Rear half of a patrol robot's skin, removable, 120 a year. Heights are from the floor, depths rearward from the seam.

- Seam edge, half widths: 298 up to 530 high (293 at 480), 291 at 900, 250 at 1225, 203 at 1360, 99 at the top, 1518. Lower edge at 112. A strip fills the gap of 1.2 to the front half.
- Six M5 screws, 18 from the seam, at 157, 791 and 1141; allow 1 of adjustment.
- Hatch 240 x 556, centre at 712, depth 214; eight M4 at ±109 across, ±80 and ±240 up, into a frame of 236 x 552 glued inside.
- Charging block 128 x 50, centre at 200, passes through at depth 207 to 231.
- Alarm light 112 x 26 at 1268, depth 194, M4 screws 90 apart, a lead of 3 in the middle.
- Camera ports of 24: rear at 1225, sides 28 from the seam.
- Sonars of 22: sides at 480, 28 from the seam; two at 330, 24° either side of the rear.

Warm air must leave near the top, but no finger of 12 may enter. Depth limit 275.

A skin 1.4 m high at 120 a year points to vacuum forming: one simple tool, ABS with a wall of 3 mm, painted. The formed surface is about 1.7 times the area of the opening, so the sheet must start at 5 mm; 3 mm sheet would thin to about 1.8. The sheet must come off that tool, so the body is widest at the seam and narrows to the rear, about 270 deep at most. The shallow dishes in the sides run out at 3° for the same reason.

Hatch and alarm light each need a flat seat in a curved wall, and the charging block a flat wall to pass through. They get recesses with sides sloping 15 to 25° and rims rounded by 12, which also keeps the sheet from thinning at sharp corners.

Openings are routed after forming: 196 x 512 behind the hatch, which leaves a flange for its screws, and 133 x 55 round the charging block. Holes are drilled in a jig. The seam screws get 7 mm holes for the adjustment.

Twelve slots of 60 x 8, in two columns from 1360 to 1440, let warm air out and keep a finger of 12 from entering.

The model, in FreeCAD:

```python
"""Rear shell. Its rear faces -Y; y = 0 is the seam and z = 0 the floor."""

import math
import FreeCAD as App
import Part
from FreeCAD import Vector

BASE_Z, BASE_T = 128, 12
BASE_TOP = BASE_Z + BASE_T
DECK_Z, DECK_T = (408, 768, 1118), 6    # the decks inside, which carry the upper shell mounts: undersides, thickness
WALL = 3                     # formed ABS
HEM, CROWN = 112, 1518       # lower and upper edge of the shells
SEAM = 0.6                   # half the gap between front and rear shell, which the seam strip fills
HULL = [(60, 244, 226), (225, 260, 245), (440, 276, 262), (700, 287, 273), (900, 291, 275), (1060, 286, 268), (1160, 274, 255),
        (1260, 248, 231), (1360, 203, 191), (1465, 139, 134), (1518, 99, 99), (1545, 76, 79)]    # height, half width, half depth
FIN = [(70, 298, 174, 180), (225, 298, 152, 186), (335, 298, 133, 183), (440, 298, 112, 168), (531, 298, 86, 147),
       (625, 296, 58, 116), (690, 290, 40, 84), (740, 279, 28, 52)]    # height, outer x, half axes of the section
DISH_R, DISH_RIM = 260, 40
DISHES = [(1225, 250, 15), (480, 293, 0)]    # side dishes of camera and sonar: height, deepest x, lean
HATCH_Z, HATCH_Y, HATCH, HATCH_OPENING = 712, -214, (240, 556, 14), (196, 512, 10)    # it serves the power deck and the computer deck
HATCH_SCREWS = [(x, z) for x in (-109, 109) for z in (-240, -80, 80, 240)]
BEACON_Z, BEACON_Y, BEACON_PITCH = 1268, -194, 90
VENT_Z, VENT, VENT_PITCH, VENT_ROWS = 1360, (60, 8), (100, 16), 6    # two columns of slots let the warm air out under the crown; the lowest row
DOCK_Z = 200
DOCK_Y = -212
DOCK_WINDOW = (133, 55, 5.5)
CAMERA_Z, CAMERA_OFF, PORT_D = 1225, 28, 24    # fixed cameras: height, offset from the seam, port
SONAR_Z, SONAR_D, SONAR_REAR = 480, 22, (330, 24)    # sonar probes: height at the sides, hole, height and angle of the rear pair
MOUNT_Z = (BASE_TOP, *(z + DECK_T for z in DECK_Z[1:]))    # the shell mounts' undersides
MOUNT_H, MOUNT_OFF, SEAM_HOLE = 28, 18, 7    # their height, the screws from the seam, and the oversize holes for these
REAR_RECESSES = ((HATCH_Z, HATCH_Y, 0, HATCH[0] + 14, HATCH[1] + 14, 20, 25, 25, 25, 12), (1245, BEACON_Y, 0, 132, 92, 14, 20, 22, 15, 12),
                 (DOCK_Z, DOCK_Y, 0, 152, 72, 12, 25, 25, 25, 12))
X, Y, Z = Vector(1, 0, 0), Vector(0, 1, 0), Vector(0, 0, 1)


def smooth(rows, z):
    """The row at height z, on a smooth curve through the rows."""
    k = max(0, min(len(rows) - 2, sum(r[0] <= z for r in rows) - 1))
    rate = lambda i: [(q - p) / (rows[i + 1][0] - rows[i][0]) for p, q in zip(rows[i], rows[i + 1])]

    def slope(i):
        if i in (0, len(rows) - 1):
            return rate(min(i, len(rows) - 2))
        below, above = rows[i][0] - rows[i - 1][0], rows[i + 1][0] - rows[i][0]
        return [(p * above + q * below) / (below + above) for p, q in zip(rate(i - 1), rate(i))]

    h = rows[k + 1][0] - rows[k][0]
    t = (z - rows[k][0]) / h
    return [(1 + 2 * t) * (1 - t) ** 2 * a + t * (1 - t) ** 2 * h * p + t * t * (3 - 2 * t) * b + t * t * (t - 1) * h * q
            for a, b, p, q in zip(rows[k], rows[k + 1], slope(k), slope(k + 1))][1:]


def hull_at(z, angle):
    """The hull's outside at height z; angle runs from the middle of the rear (0) to the side at +X (90)."""
    a, b = smooth(HULL, z)
    return Vector(a * math.sin(math.radians(angle)), -b * math.cos(math.radians(angle)), z)


def fin_at(z, angle):
    x, a, b = smooth(FIN, z)
    return Vector(x - a + a * math.sin(math.radians(angle)), -b * math.cos(math.radians(angle)), z)


def normal(surface, z, angle):
    across = surface(z, angle + 0.1) - surface(z, angle - 0.1)
    return across.cross(surface(z + 1, angle) - surface(z - 1, angle)).normalize()


def under(surface, z, angle, depth):
    """The point at height z that lies depth under the surface."""
    h = z
    for _ in range(4):
        h = z + depth * normal(surface, h, angle).z
    p = surface(h, angle) - normal(surface, h, angle) * depth
    return Vector(p.x, p.y, z)


def lofted(surface, rows, depth, count, first, last, step):
    """A solid through even sections of the surface, depth under it, closed by a chord."""
    wires = []
    for i in range(count):
        z = rows[0][0] + (rows[-1][0] - rows[0][0]) * i / (count - 1)
        angles = range(first, last + 1, step)
        points = [under(surface, z, a, depth) for a in angles]
        curve = Part.BSplineCurve()
        curve.interpolate(Points=points, Parameters=[float(a) for a in angles])
        wires.append(Part.Wire([curve.toShape(), Part.makeLine(points[-1], points[0])]))
    return Part.makeLoft(wires, True, False, False, 8)


def hull(depth=0.0):
    return lofted(hull_at, HULL, depth, 19, -105, 105, 15)


def fin(depth=0.0):
    return lofted(fin_at, FIN, depth, 10, -36, 108, 12)


def outline(arcs, x, y, z):
    """The arcs and the lines between them as a closed wire that faces the rear, its middle at x, y, z."""
    edges = []
    for arc, after in zip(arcs, arcs[1:] + arcs[:1]):
        edges += [arc, Part.makeLine(arc.valueAt(arc.LastParameter), after.valueAt(after.FirstParameter))]
    wire = Part.Wire(edges)
    wire.Placement = App.Placement(Vector(x, y, z), App.Rotation(X, 90))
    return wire


def rounded_rectangle(width, height, corner, x, y, z):
    a, b = width / 2 - corner, height / 2 - corner
    corners = ((a, b, 0), (-a, b, 90), (-a, -b, 180), (a, -b, 270))
    return outline([Part.makeCircle(corner, Vector(p, q, 0), Z, start, start + 90) for p, q, start in corners], x, y, z)


def slot(width, height, x, y, z):
    r, a = height / 2, (width - height) / 2
    return outline([Part.makeCircle(r, Vector(a, 0, 0), Z, -90, 90), Part.makeCircle(r, Vector(-a, 0, 0), Z, 90, 270)], x, y, z)


def recess(z, y, tilt, width, height, corner, side, top, bottom, rim, grow=0.0):
    """The room of a drafted recess in the rear, with its floor's edge rounded; grow thickens it all round."""
    tan, cos = (lambda a: math.tan(math.radians(a))), (lambda a: math.cos(math.radians(a)))
    lean = height / 2 * math.sin(math.radians(tilt))
    wires = []
    for out in (-lean - 10, y + 300):
        high = z + height / 2 * cos(tilt) + (out + lean) * tan(top) + grow / cos(top)
        low = z - height / 2 * cos(tilt) - (out - lean) * tan(bottom) - grow / cos(bottom)
        wires.append(rounded_rectangle(width + 2 * (out * tan(side) + grow / cos(side)), high - low,
                                       corner + out * tan(side) + grow / cos(side), 0, y - out, (high + low) / 2))
    room = Part.makeLoft(wires, True, True)
    above_floor = Part.makeBox(1000, 1000, 400, Vector(-500, -500, -grow))
    room = room.common(above_floor.transformed(floor_plane(z, y, tilt).toMatrix())).Solids[0]
    floor = max(room.Faces, key=lambda f: f.CenterOfMass.y)
    return room.makeFillet(6 + grow, floor.Edges)


def floor_plane(z, y, tilt):
    """The floor of a recess in the rear: x across, y up, z toward the viewer."""
    return App.Placement(Vector(0, y, z), App.Rotation(X, 90 - tilt))


def blank(depth=0.0):
    """Hull, fins and side dishes as one solid, depth under the skin, from the rearmost point to past the seam."""
    right = fin(depth)
    body = hull(depth).fuse([right, right.mirror(Vector(0, 0, 0), X)])
    dishes = []
    for z, x, lean in DISHES:
        for side in (1, -1):
            place = (App.Placement(Vector(side * x, 0, z), App.Rotation(Y, -side * lean) * App.Rotation(Z, -side * 3))
                     * App.Placement(Vector(side * DISH_R, 0, 0), App.Rotation(X, 90) * App.Rotation(Z, 90)))
            dishes.append(Part.makeCylinder(DISH_R + depth, 300, Vector(0, 0, -150)).transformed(place.toMatrix()))
    body = body.cut(dishes)
    body = body.common(Part.makeBox(700, 400, 3200, Vector(-350, 10 - 400, -1600))).Solids[0]
    rims = [edge for face in body.Faces if isinstance(face.Surface, Part.Cylinder) for edge in face.Edges if edge.CenterOfMass.y < 9]
    return body.makeFillet(DISH_RIM - depth, rims).Solids[0]


skin = blank()


def half_body(body, recesses, depth=0.0):
    """The blank with its recesses, their rims rounded."""
    for sizes in recesses:
        body = body.cut(recess(*sizes, grow=depth)).Solids[0]
        face = max(body.Faces, key=lambda f: 0 if isinstance(f.Surface, Part.Plane) else f.Area)
        rim = min(face.Wires, key=lambda w: abs(w.BoundBox.Center.z - sizes[0]))
        body = body.makeFillet(sizes[-1] - depth, rim.Edges).Solids[0]
    return body


def half_shell(recesses):
    shell = half_body(skin, recesses).common(Part.makeBox(700, 400, CROWN - HEM, Vector(-350, -SEAM - 400, HEM)))
    return shell.cut(half_body(blank(WALL), recesses, WALL))


def on_skin(start, way):
    """Where a ray from outside meets the blank, and the normal there."""
    inside = skin.common(Part.makeLine(start, start + way * 400))
    at = min((v.Point for v in inside.Vertexes), key=lambda p: p.distanceToPoint(start))
    face = min(skin.Faces, key=lambda f: f.distToShape(Part.Vertex(at))[0])
    return at, face.normalAt(*face.Surface.parameter(at))


def side_spot(z, off):
    return on_skin(Vector(400, -off, z), Vector(-1, 0, 0))


def both_sides(spot):
    return [tuple(Vector(side * v.x, v.y, v.z) for v in spot) for side in (1, -1)]


def port_spots():
    return both_sides(side_spot(CAMERA_Z, CAMERA_OFF)) + [(Vector(0, BEACON_Y, CAMERA_Z), Vector(0, -1, 0))]


def sonar_spots():
    return both_sides(side_spot(SONAR_Z, CAMERA_OFF)) + both_sides((hull_at(*SONAR_REAR), normal(hull_at, *SONAR_REAR)))


def seam_spots():
    return [spot for z in MOUNT_Z for spot in both_sides(side_spot(z + MOUNT_H / 2 + 3, MOUNT_OFF))]


def rear_holes():
    """Place, outward direction and diameter of the rear shell's drilled holes."""
    flat = [(x, HATCH_Y, HATCH_Z + z, 4.5) for x, z in HATCH_SCREWS]
    flat += [(side * BEACON_PITCH / 2, BEACON_Y, BEACON_Z, 4.5) for side in (1, -1)] + [(0, BEACON_Y, BEACON_Z, 8)]
    return ([(*spot, PORT_D) for spot in port_spots()] + [(*spot, SONAR_D) for spot in sonar_spots()] + [(*spot, SEAM_HOLE) for spot in seam_spots()]
            + [(Vector(x, y, z), Vector(0, -1, 0), d) for x, y, z, d in flat])


def rear_windows():
    return [rounded_rectangle(*HATCH_OPENING, 0, 0, HATCH_Z), rounded_rectangle(*DOCK_WINDOW, 0, 0, DOCK_Z)]


def rear_vents():
    return [slot(*VENT, side * VENT_PITCH[0] / 2, 0, VENT_Z + row * VENT_PITCH[1]) for row in range(VENT_ROWS) for side in (-1, 1)]


cuts = [Part.Face(window).extrude(Vector(0, -300, 0)) for window in rear_windows() + rear_vents()]
cuts += [Part.makeCylinder(d / 2, 10, at + way * 3, way * -1) for at, way, d in rear_holes()]

result = half_shell(REAR_RECESSES).cut(cuts)
Part.show(result)
```
